Inside a switch box, this arm passes the handle's motion down to a forked disc. Each box has one, so 2,000 a year.

Datum: the handle's vertical pivot axis, heights from the box's top face, x along the arm. The arm hangs under a pivot whose lower face is at −5.7, with two M5 threads at y ±10. It swings 15° to one side and 17° to the other. Stops 25 mm long, centred at x 95, meet it at both ends; their faces then lie 9 mm from its middle line and hang to −11.5.

It must carry a Ø8 pin along x, at height −46. The fork's near face is 121.5 mm from the pivot in mid-swing. The pin may meet 100 N sideways at 125 mm. A return spring with a 1 mm wire hook pulls 35 N backward along the arm, at x 0, y −24.

The pin sits 38 mm below the arm, so the 100 N side load twists the arm as well as bending it. I use 4 mm S235, 18 mm wide. Twist gives about 3.8 Nm and 46 MPa; bending where the hub narrows to the arm, 80 mm from the load, gives 8 Nm and 37 MPa. Both are well under the 235 MPa yield.

The 18 mm width also puts the edges on the stops at the right angles. One bend turns the end down at x 115 to 119, which leaves 2.5 mm to the fork in mid-swing. The pin's hole is reamed and the pin brazed in, because it is loaded on one side only.

The hub widens round the two M5 holes, which are countersunk from below so that no heads stand out. An ear carries a 3.2 mm hole for the return spring. The arm is laser-cut, and zinc plated after brazing.

CAD program (FreeCAD, mm):

```python
"""Drive arm."""

import math

import FreeCAD as App
import Part
from FreeCAD import Vector

BAR = 4
M5_CLEAR = 5.5
HEIGHT = 282
PIVOT_FOOT = -5.7
ARM_SCREWS = [(0, -10), (0, 10)]
ARM_L, ARM_W, PIN_D, PIN_RISE = 119, 18, 8, 38
ARM_EAR = (0, -24)
ROTOR_Z = 198


def outline(*corners):
    """A polygon; a third number rounds that corner."""
    points = [Vector(c[0], c[1], 0) for c in corners]
    starts, ends, arcs = [], [], []
    for i, corner in enumerate(corners):
        point = points[i]
        start = end = point
        arc = None
        if len(corner) == 3:
            radius = corner[2]
            back = (points[i - 1] - point).normalize()
            ahead = (points[(i + 1) % len(points)] - point).normalize()
            half = back.getAngle(ahead) / 2
            start = point + back * (radius / math.tan(half))
            end = point + ahead * (radius / math.tan(half))
            middle = point + (back + ahead).normalize() * (radius / math.sin(half) - radius)
            arc = Part.Arc(start, middle, end).toShape()
        starts.append(start)
        ends.append(end)
        arcs.append(arc)

    edges = []
    for i, arc in enumerate(arcs):
        if arc:
            edges.append(arc)
        edges.append(Part.LineSegment(ends[i], starts[(i + 1) % len(starts)]).toShape())
    return Part.Face(Part.Wire(edges))


pin, (ear_u, ear_v) = ROTOR_Z + PIN_RISE - HEIGHT, ARM_EAR
under, tip = PIVOT_FOOT - BAR, pin - ARM_W / 2

# The bent bar, drawn from the side
section = outline(
    (0, PIVOT_FOOT),
    (ARM_L, PIVOT_FOOT, 2 * BAR),
    (ARM_L, tip),
    (ARM_L - BAR, tip),
    (ARM_L - BAR, under, BAR),
    (0, under),
)
section = section.rotated(Vector(0, 0, 0), Vector(1, 0, 0), 90)
arm = section.translated(Vector(0, -ARM_W / 2, 0)).extrude(Vector(0, ARM_W, 0))
tip_edges = [
    e for e in arm.Edges
    if abs(e.CenterOfMass.z - tip) < 0.01 and abs(abs(e.CenterOfMass.y) - ARM_W / 2) < 0.01
]
arm = arm.makeFillet(6, tip_edges)

# The foot plate with its ear
plate = outline(
    (45, ARM_W / 2),
    (12, 22, 10),
    (-20, 22, 14),
    (-20, -16, 10),
    (ear_u - 4.5, -16, 2),
    (ear_u - 4.5, ear_v - 5.5, 3),
    (ear_u + 7, ear_v - 5.5, 3),
    (12, -16, 6),
    (45, -ARM_W / 2),
)
plate = plate.translated(Vector(0, 0, under)).extrude(Vector(0, 0, BAR))
arm = arm.fuse(plate).removeSplitter()

# Screw holes, countersunk from below
holes = []
for x, y in ARM_SCREWS:
    place = Vector(x, y, under)
    holes.append(Part.makeCylinder(M5_CLEAR / 2, BAR, place))
    holes.append(Part.makeCone(5.6, M5_CLEAR / 2, 5.6 - M5_CLEAR / 2, place))

holes.append(Part.makeCylinder(3.2 / 2, BAR, Vector(ear_u, ear_v, under)))
holes.append(Part.makeCylinder(PIN_D / 2, BAR, Vector(ARM_L - BAR, 0, pin), Vector(1, 0, 0)))

result = arm.cut(holes).removeSplitter()
Part.show(result)
```
